This piece joins a camera head to the motor that tilts it. Datum: the end face of the motor's rotor cup, on its axis; z points into the head, y to the rear, x up.

- Rotor cup: 430 stainless, 21.6 mm across, end face flat to 18 mm, with a 7.08 mm centre hole. Your part is welded to it.
- Shaft: 7 mm across, through the middle, also welded. Its head, 8.4 mm across and 1 mm thick, lies on your part at z 0.8.
- Head shell: plastic, with two rear-facing blocks at y 6.2. Their holes for 1.6 mm thread-forming screws are at x ±5.7, z 4.1. The screws can be driven only from the rear. The shell's wall also lies on your part at z 0.8; a slot in it, 15.64 mm wide and from y 6.2 to 7.12, leads into the head. Six ribs in its collar fit round the cup.
- Stay within the cup's 21.6 mm diameter, where the head's collar closes round it.

The motor gives 4.2 mN m at most. A hand may press 30 N down on the head, above the motor's axis and 13.2 mm from the datum face. The rotor cup's rim shows in a narrow gap beside the head and must look dark. We make 150,000 products a year, one piece in each.

The screws come from the rear while the rotor faces sideways, so the part is an L: a plate on the cup and a flange turned up at its rear edge. It is 0.8 mm stainless 430, the cup's own steel, so their weld joins like to like. It is blackened together with the cup after welding, because the cup's rim shows.

The flange's inner face lies at y 6.2, flat on the shell's blocks, and its outer face at y 7 takes the screw heads. It is 15.4 mm wide, so its rear corners reach 10.4 mm from the axis, inside the cup's 10.8 mm.

If the screws alone held the head, 30 N at 9.1 mm from them would put 273 / 11.4 = 24 N on each as a couple, plus 15 N directly. The press also acts 6.2 mm in front of the flange, which adds 30 x 6.2 / 11.4 = 16 N of pull on one screw. The shell's ribs, close round the cup, take the press first. The 1.8 mm holes start 1.6 mm beyond the bend, twice the thickness, so folding does not stretch them. The front of the plate is rounded.

The part in CadQuery (millimetres):

```python
"""Tilt bracket."""

import cadquery as cq

CUP_HOLE = 7.08
MOUNT_T = 0.8
BRACKET_W, BRACKET_FRONT, BRACKET_BACK, BRACKET_L, BRACKET_R = 15.4, 6, 7, 6.2, 0.8  # front and back from the axis
BRACKET_HOLE_X, BRACKET_HOLE_L = 5.7, 4.1
CLEAR = {1.4: 1.6, 1.6: 1.8}


def make_tilt_bracket():
    """It lies on the rotor cup at z = 0. Its flange reaches into the head, where it is screwed from the rear."""
    inner = BRACKET_BACK - MOUNT_T
    bend = MOUNT_T + BRACKET_R
    bracket = (
        cq.Workplane("YZ")
        .moveTo(-BRACKET_FRONT, 0)
        .lineTo(BRACKET_BACK - bend, 0)
        .tangentArcPoint((BRACKET_BACK, bend), relative=False)
        .lineTo(BRACKET_BACK, BRACKET_L)
        .lineTo(inner, BRACKET_L)
        .lineTo(inner, bend)
        .tangentArcPoint((BRACKET_BACK - bend, MOUNT_T), relative=False)
        .lineTo(-BRACKET_FRONT, MOUNT_T)
        .close()
        .extrude(BRACKET_W / 2, both=True)
        .faces("<Y")
        .edges("|Z")
        .fillet(BRACKET_FRONT - 1)
    )
    cup_hole = cq.Workplane("XY").circle(CUP_HOLE / 2).extrude(MOUNT_T)
    screw_holes = (
        cq.Workplane("XZ")
        .pushPoints([(side * BRACKET_HOLE_X, BRACKET_HOLE_L) for side in (-1, 1)])
        .circle(CLEAR[1.6] / 2)
        .extrude(-BRACKET_BACK)
    )
    return bracket.cut(cup_hole).cut(screw_holes)


result = make_tilt_bracket()
```
